One of two lengthwise beams in the frame of a 70 kg outdoor robot. Datum: the lower inner edge at mid-length; distances run along the beam, outboard and up.

- It fits between two end members 834.4 mm apart and is joined to both.
- Cross members 40 mm high meet its inner face at ±97 mm. Deck posts 25 mm square stand on its top, 40 mm up, at ±104 mm.
- Under it, 15 mm outboard: a wheel-arm bracket with M8 threads at ±18 and ±54 mm and 6 mm dowels at ±36 mm; two spring forks with M8 threads at ±380 and ±406 mm.
- A floor is riveted below, 10 mm outboard, at ±130 and ±330 mm. A switch panel is riveted to the inner face of one beam only, at 155 and 235 mm, 12 and 32 mm up. All rivets are 4 mm.
- The cover's edge is 48 mm outboard.
- The bracket prises with 48 N m about the beam's length, twice that on jolts.
- 20 a year; outdoors.

The hard case is local: the bracket tries to peel the lower wall open. Square 6061-T6 tube, 40 x 40, gives flat faces for every neighbour and welds to the members. I take a 4 mm wall, because a plate's bending stress falls with the square of its thickness; 2 mm would see about four times as much. I estimate some 50 MPa at 48 N m, to be tested.

The M8 screws go down into the bracket and forks, with their heads inside the tube. Each 9 mm hole in the lower wall therefore has a 15 mm hole above it, which passes the 13 mm head and its key. The dowel holes are 6.02 mm, so the dowels slip in and fix the bracket along the beam.

The tube is sawn to length. All holes are drilled after welding, so that they line up across the finished frame. The dowel holes are drilled undersize and reamed, since a drill alone won't hold 6.02 mm. Both beams get the panel's rivet holes, which keeps them identical.

CAD program (build123d, mm):

```python
"""Side rail. The right rail, along y; the left one is the same, turned round.

Origin: the centre of the tube's section at mid-length, 20 mm outboard of the brief's datum and 20 mm above it; +x is outboard, +z up.
RAIL_X, BOLT_X and FLOOR_RIVET_X count from the robot's middle plane.
"""

from build123d import *

COVER_Y = 450
SHEET = 2
RAIL = 40
RAIL_WALL = 4
RAIL_X = 342
TUBE_R = 2
END = 30
RIVET_NUT_FLANGE = 0.8
RAIL_Y = COVER_Y - SHEET - RIVET_NUT_FLANGE - END
BOLT_X, ACCESS_D = 337, 15                       # the row of screws inside a rail, and the holes for their key
BRACKET_BOLT_Y, FORK_BOLT_Y = (-54, -18, 18, 54), (380, 406)
DOWEL_D = 6
DOWEL_Y = (-36, 36)
DOWEL_SLIP = 0.02
FLOOR_RIVET_X = 332
FLOOR_RIVET_Y = (-330, -130, 130, 330)
RIVET_HOLE = 4.2
CLEAR = {3: 3.4, 4: 4.5, 5: 5.5, 6: 6.6, 8: 9}   # clearance holes
PANEL_Y = 195
UP = (Align.CENTER, Align.CENTER, Align.MIN)
DOWN = (Align.CENTER, Align.CENTER, Align.MAX)


def tube_section(width, height, wall):
    with BuildSketch() as section:
        RectangleRounded(width, height, TUBE_R)
        Rectangle(width - 2 * wall, height - 2 * wall, mode=Mode.SUBTRACT)
    return section.sketch


def grid(pitches, at=(0, 0)):
    return [(at[0] + x * pitches[0] / 2, at[1] + y * pitches[1] / 2) for x in (-1, 1) for y in (-1, 1)]


RAIL_BOLT_Y = [*BRACKET_BOLT_Y, *FORK_BOLT_Y, *(-y for y in FORK_BOLT_Y)]
PANEL_RIVETS = grid((80, 20), (0, 22))

with BuildPart() as rail:
    extrude(Plane.XZ * tube_section(RAIL, RAIL, RAIL_WALL), RAIL_Y, both=True)
    with Locations(*[(BOLT_X - RAIL_X, y, 0) for y in RAIL_BOLT_Y]):
        Cylinder(ACCESS_D / 2, RAIL, align=UP, mode=Mode.SUBTRACT)
        Cylinder(CLEAR[8] / 2, RAIL, align=DOWN, mode=Mode.SUBTRACT)
    with Locations(*[(BOLT_X - RAIL_X, y, 0) for y in DOWEL_Y]):
        Cylinder((DOWEL_D + DOWEL_SLIP) / 2, RAIL, align=DOWN, mode=Mode.SUBTRACT)
    with Locations(*[(FLOOR_RIVET_X - RAIL_X, y, 0) for y in FLOOR_RIVET_Y]):
        Cylinder(RIVET_HOLE / 2, RAIL, align=DOWN, mode=Mode.SUBTRACT)
    with Locations(*[Plane.YZ * Pos(PANEL_Y + y, z - RAIL / 2) for y, z in PANEL_RIVETS]):   # unused in the left rail
        Cylinder(RIVET_HOLE / 2, RAIL, align=DOWN, mode=Mode.SUBTRACT)

result = rail.part
```
